A drone's arm folds sideways about an upright pin, and this is the fixed half of the joint. Datum: the arm's axis at the pin's station; x outward, y toward the folding side.

Behind, at x = -30, is a 50 mm square flange with M6 threads at ±19 mm both ways and a 43.9 mm pilot, 2.5 mm high. The 12 mm pin stands at (0, 27). The moving half is 50 mm high over its bushes, swings 130 degrees, and in flight pushes a stop screw against this piece at x = -13, y = -19.2. The pin's nut must be able to take up its play. A latch lever turns on an 8 mm dowel at (40, -38), and a second dowel at (25, -47) stops it. A cable sleeve of 18.7 mm in a 25 mm liner passes along the axis. The arm bends the joint upward with 300 N m. We need 800 a year, for outdoor use.

The pin needs support above and below, so this is a fork: a 17 mm back wall with two cheeks, milled from a 6061-T6 block. It is 68 mm high with a 50.2 mm gap, which leaves cheeks of 8.9 mm.

Over cheeks 59 mm apart, 300 N m makes 5.1 kN in each. The pull enters 27 mm off the axis, so with the bending it causes, a 56 mm wide cheek sees about 40 MPa. Recesses 3 mm deep lighten the cheeks beyond the pin.

Both pin holes are reamed in line last. The dowels are pressed into one cheek and slide in the other, so the pin's nut can draw the cheeks together and take up play. Four M6 screws sit in counterbores in the back wall, clear of the moving half, and carry about 4 kN each. Round the fold pin the cheeks swell to a 12 mm radius.

The model, in build123d:

```python
"""Hinge fork."""

import math
from build123d import *

CLEAR = {3: 3.4, 4: 4.5, 5: 5.5, 6: 6.6}
PRESS = 0.03
CABLE_BORE = 25
FLANGE_BOLT = 19
FLANGE_PILOT = 44
FLANGE_PILOT_H = 2.5
FLANGE_HOLES = [(a * FLANGE_BOLT, b * FLANGE_BOLT) for a in (1, -1) for b in (1, -1)]
FORK_BACK, FORK_WALL, FORK_TIP, FORK_W, FORK_H, FORK_GAP = -30, -13, 56, 56, 68, 50.2
PIN = (0, 27)
PIN_D = 12
KNUCKLE_R = 12
FORK_RECESS, FORK_CBORE = (16, 48, 34, 3), 6.5
MOUTH = 1
LEVER_PIN = (40, -38)
LEVER_PIN_D = 8
LEVER_HUB = 11
LEVER_STOP = (LEVER_PIN[0] - LEVER_HUB - LEVER_PIN_D / 2, -47)  # a second dowel, which the open lever lies against
UP, DOWN = (0, 0, 1), (0, 0, -1)
HANGING = (Align.CENTER, Align.CENTER, Align.MAX)


def drill(points, out, d, depth, point=False, lead=0.0):
    """Holes from a face that looks along out, with the drill's point or a lead-in."""
    mouths = [Plane(p, z_dir=out) for p in points]
    with Locations(*mouths):
        Cylinder(d / 2, depth, align=HANGING, mode=Mode.SUBTRACT)
        if lead:
            Cone(d / 2, d / 2 + lead, lead, align=HANGING, mode=Mode.SUBTRACT)
    if point:
        with Locations(*[m.offset(-depth) for m in mouths]):
            Cone(0, d / 2, d / 2 * math.tan(math.radians(20)), align=HANGING, mode=Mode.SUBTRACT)


def outline(points):
    """A flat face through (x, y) or (x, y, corner radius)."""
    with BuildSketch(mode=Mode.PRIVATE) as face:
        Polygon(*[p[:2] for p in points], align=None)
        for x, y, radius in (p for p in points if len(p) > 2):
            fillet(face.vertices().sort_by_distance((x, y, 0))[0], radius)
    return face.sketch


def pocket(plane, length, width, radius, depth):
    """A rounded pocket sunk into the face that plane lies on."""
    with BuildSketch(plane, mode=Mode.PRIVATE) as mouth:
        RectangleRounded(length, width, radius)
    extrude(mouth.sketch, depth, dir=-plane.z_dir, mode=Mode.SUBTRACT)


side, top = FORK_W / 2, FORK_H / 2
with BuildPart() as fork:
    with BuildSketch() as plan:
        add(outline([(FORK_BACK, side), (FORK_BACK, -side), (LEVER_STOP[0] - 20, -side, 8), (LEVER_STOP[0] - 7, LEVER_STOP[1] - 8, 8), (LEVER_STOP[0] + 7, LEVER_STOP[1] - 8, 8),
                     (LEVER_PIN[0] + 12, LEVER_PIN[1] - 10, 8), (FORK_TIP, -side, 8), (FORK_TIP, side, 4)]))
        with Locations(PIN):
            Circle(KNUCKLE_R)
        fillet([v for v in plan.vertices() if abs(v.Y - side) < 0.01 and abs(v.X) < KNUCKLE_R + 0.1], 8)
    extrude(amount=top, both=True)
    with Locations((FORK_WALL, 0, 0)):
        Box(100, 120, FORK_GAP, align=(Align.MIN, Align.CENTER, Align.CENTER), mode=Mode.SUBTRACT)
    start, end, width, depth = FORK_RECESS
    for s in (1, -1):
        pocket(Plane(((start + end) / 2, 0, s * top), x_dir=(1, 0, 0), z_dir=(0, 0, s)), end - start, width, 8, depth)
    drill([(*PIN, top)], UP, PIN_D, FORK_H)
    drill([(*p, top) for p in (LEVER_PIN, LEVER_STOP)], UP, LEVER_PIN_D + PRESS, top)  # the dowels slide in this cheek, so the fold pin's nut can draw it in
    drill([(*p, -top) for p in (LEVER_PIN, LEVER_STOP)], DOWN, LEVER_PIN_D - PRESS, top)
    drill([(FORK_BACK, 0, 0)], (-1, 0, 0), FLANGE_PILOT, FLANGE_PILOT_H + 0.5)
    drill([(FORK_WALL, 0, 0)], (1, 0, 0), CABLE_BORE, FORK_WALL - FORK_BACK, lead=MOUTH)
    drill([(FORK_WALL, v, z) for v, z in FLANGE_HOLES], (1, 0, 0), 11, FORK_CBORE)
    drill([(FORK_WALL, v, z) for v, z in FLANGE_HOLES], (1, 0, 0), CLEAR[6], FORK_WALL - FORK_BACK)

result = fork.part
```
